Two ultrasonic probes lie in pockets in the top of a block, 66 x 31 mm with 2.5 mm corners, and need a lid to hold them down through foam pads. Take the block's centre as zero, x along its length. Each probe has two upright 4.8 mm sockets: at (-23.1, -6.5) and (-2.9, 6.5), and at (-2.1, -6.5) and (18.1, 6.5). Their plugs are 6.5 mm across and come down to 2.5 mm above the block. The pads are 1.5 mm thick and the probes' tops lie 1 mm below the block's. The block is tapped M2.5 at (-17, 8) and (19, -7). At (25, 0) an M4 set screw stands 1.2 mm above it and must stay within reach of a key. Spray and rain; 60 a year.

The lid only squeezes foam from 1.5 to 1 mm, so a flat plate will do. I cut it by laser from 2 mm 6061-T6 and anodise it against the water. The plugs set the thickness: they end 2.5 mm above the block, which leaves 0.5 mm over the plate.

The outline follows the block's, so no edge stands out to catch. Four 7.5 mm holes clear the sockets by more than a millimetre all round and are wider than the plugs, so a plug that sits low still goes home. Two 2.9 mm holes take the M2.5 screws, placed toward opposite corners so that both probes are held. The set screw stands in a 4.5 mm hole and can be reached with the lid on. The narrowest web, between that hole and the nearest socket's, is about 3.5 mm.

CAD program (OpenSCAD, mm):

```openscad
// Probe cap. The block's centre lies at x = -91, y = 0, and its top at z = 0.

$fn = 96;

CLEAR_M2_5 = 2.9;
CLEAR_M4 = 4.5;
SIDES = [-1, 1];  // left, right
HEAD_X = [-124, -58];
HEAD_HALF = 15.5;
HEAD_CORNER = 2.5;
HEAD_CAP_T = 2;
KEEPER_X = -66;
PROBES = [[-104, 0], [-83, 0]];
PROBE_TURN = 33;
PROBE_PITCH = 24;
HEAD_CAP_SCREWS = [[-108, 8], [-72, -7]];

function polar(radius, angle, centre = [0, 0]) =
    centre + radius * [cos(angle), sin(angle)];

PROBE_SOCKETS = [for (s = SIDES, spot = PROBES) polar(s * PROBE_PITCH / 2, PROBE_TURN, spot)];

module oblong(xs, ys, corner) {
    translate([xs[0] + corner, ys[0] + corner])
        offset(r = corner)
            square([xs[1] - xs[0] - 2 * corner, ys[1] - ys[0] - 2 * corner]);
}

module discs(spots, d) {
    for (spot = spots)
        translate(spot)
            circle(d = d);
}

module head_outline() {
    oblong(HEAD_X, [-HEAD_HALF, HEAD_HALF], HEAD_CORNER);
}

linear_extrude(HEAD_CAP_T)
    difference() {
        head_outline();
        discs(PROBE_SOCKETS, 7.5);
        discs(HEAD_CAP_SCREWS, CLEAR_M2_5);
        discs([[KEEPER_X, 0]], CLEAR_M4);
    }
```
